Between a rover's suspension arm and its swinging bogie, a bush has to carry the whole pivot load. Its datum is the inner face of the arm, a 25 mm square aluminium slot profile with a 6 mm slot along each face and an 11 mm reamed hole right across, through two of the slots. Outside the arm it passes a printed cover with a 14 mm hole, which must not be loaded, and at 41 mm it meets a ball bearing whose inner ring is 8 mm in bore and 11.5 mm across; the outer ring turns. An 8 mm pin, turned to 7.98 mm, runs through everything and clamps the stack endwise. At worst 54 N acts upward on a tyre's edge 138 mm from the datum. Two a year are needed.

The load hangs outside the arm, so the bush must be held like a beam built into a wall. I turn it from 6061-T6 with a spigot of 11.04 mm, pressed through the full 25 mm of the arm. Spigot, body and bore are cut in one chucking, which keeps the pivot square to the arm. The spigot is 0.04 mm larger than its hole, and pressing it in can close the bore by more than the pin's 0.02 mm of play. I therefore have the bore reamed to 8 mm again once the bush is in the arm. The reamer goes in from the nose, where the 16 mm of bore outside the arm keep their size and guide it.

Beyond the arm the body grows to 13.85 mm. The step gives a shoulder that seats on the arm's outer face and takes the pin's clamping, and 0.15 mm of play remains in the cover. At the shoulder the moment is 54 N × 113 mm = 6.1 N·m. On the spigot's 96 mm³ that is 64 MPa.

The last millimetre is a nose of 10.5 mm, narrower than the inner ring, so that the bush bears on that ring alone and stands well clear of the turning outer one.

The model, in FreeCAD:

```python
"""Pivot bush."""

import FreeCAD as App
import Part
from FreeCAD import Vector

ROCKER_Y, BOGIE_Y = 80, 120  # middle planes of the links
TIGHT_IN_METAL = 0.02
PROFILE = 25
FACE = PROFILE / 2
BLOCK_T = 20
PIVOT_BEARING, PIVOT_FLANGE = (8, 19, 6), (22, 1.5)  # F698
BEARING_OUT = BLOCK_T / 2 + PIVOT_FLANGE[1]
SPACER_D = 10.5
BUSH_D = 13.85
BUSH_SEAT = 11
BUSH_NOSE = 1
BUSH_SPIGOT_D, BUSH_L = BUSH_SEAT + 2 * TIGHT_IN_METAL, BOGIE_Y - BEARING_OUT - ROCKER_Y + FACE


def rod(d, z0, z1):
    return Part.makeCylinder(d / 2, z1 - z0, Vector(0, 0, z0))


def rims(part, *circles):
    """The round edges of the given (diameter, z)."""
    return [e for e in part.Edges if isinstance(e.Curve, Part.Circle) for d, z in circles if abs(2 * e.Curve.Radius - d) < 1e-3 and abs(e.Curve.Center.z - z) < 1e-3]


bush = rod(BUSH_SPIGOT_D, 0, PROFILE)
bush = bush.fuse(rod(BUSH_D, PROFILE, BUSH_L - BUSH_NOSE))
bush = bush.fuse(rod(SPACER_D, BUSH_L - BUSH_NOSE, BUSH_L)).removeSplitter()
bush = bush.makeChamfer(0.3, rims(bush, (BUSH_SPIGOT_D, 0), (BUSH_D, PROFILE)))
bush = bush.cut(rod(PIVOT_BEARING[0], 0, BUSH_L))  # reamed to size again, from the nose, once the bush is pressed into the arm

result = bush
Part.show(result)
```
